A drone's spray tank is rotomoulded in HDPE, a process that can't hold a good thread, so each filling opening needs a separate neck. The tank offers a round boss, 100 mm across, that stands about 40 mm proud and has an 89 mm hole in its flat top, whose outer edge is rounded by 3.5 mm. Take that top as the datum. The cap has an internal thread of 108 mm with 3 mm pitch, 14 mm long, and a flat seal that bears on the neck's face outside a diameter of 95 mm. A strainer basket, 87.3 mm across, hangs in the opening by a 94 mm flange. Filling nozzles are 60 mm across. The joint to the tank must stay tight against solvents for the tank's life. Each year takes 4,000.

HDPE welds to HDPE, and a welded joint has no seal or glue for solvents to attack. The neck is therefore the tank's own material, and it is round inside so that it can be spun on the boss and fused.

A 3 mm flange lies on the boss's top, and a skirt reaches 22 mm down round its side. The skirt's bore opens from 99.2 mm under the flange to 100.5 mm at its end, so that it starts easily on the boss and grips it further up. The mouth is 88 mm, which passes the basket and leaves a face for its flange and the seal.

The weld depends on that grip. A bore of 100 mm under the flange wouldn't press on the boss's side, and only the flat ring on top could fuse, from 89 to 93 mm across, which is 2 mm wide and too narrow to trust. With 99.2 mm, about 10 mm of the boss's side, below its rounded edge, melts into the skirt. I ask the tank's designer to mould the boss 101.5 mm across and skim it to 100 mm before welding, because rotomoulding can leave it 1 mm out.

The outside is 108 mm for the first 14 mm, where the thread goes. Below, it steps in to about 104 mm, under the thread's root, so the cap runs past freely. I mould a plain blank and cut the thread on a lathe. At this volume that is simpler than a mould with slides for the thread. The blank's bore is moulded 1 mm small and turned to size in the same set-up, because moulding alone can leave it 0.4 mm out, which would cost up to 7 mm of the weld on the boss's side.

The part in CadQuery (millimetres):

```python
"""Filler neck. Its upper face is at z = 0, and the top of the tank's boss at z = -3."""

import math
import cadquery as cq

NECK_D = 108
NECK_MOUTH = 88
NECK_THREAD = 14
NECK_WALL = 4
NECK_FLANGE = 3
NECK_SKIRT = 11
WELD_GRIP = 0.4  # under the flange the bore's radius is this much less than the boss's, so that their sides fuse


def lean(length, draft):
    return abs(length) * math.tan(math.radians(draft))


def turned(profile):
    """Revolves a profile of (radius, z) about z."""
    return cq.Workplane("XZ").polyline(profile).close().revolve(360, (0, 0, 0), (0, 1, 0))


d = NECK_D
mouth = NECK_MOUTH
thread = NECK_THREAD

r, boss, end = d / 2, d / 2 - NECK_WALL, thread + NECK_SKIRT
neck = turned([
    (mouth / 2, 0),
    (r - 1.5, 0),
    (r, -1.5),
    (r, -thread),
    (r - 1.9, -thread),
    (r - 2.05, -end),
    (boss + lean(end, 0.55), -end),
    (boss - WELD_GRIP, -NECK_FLANGE),
    (mouth / 2, -NECK_FLANGE),
])

result = neck
```
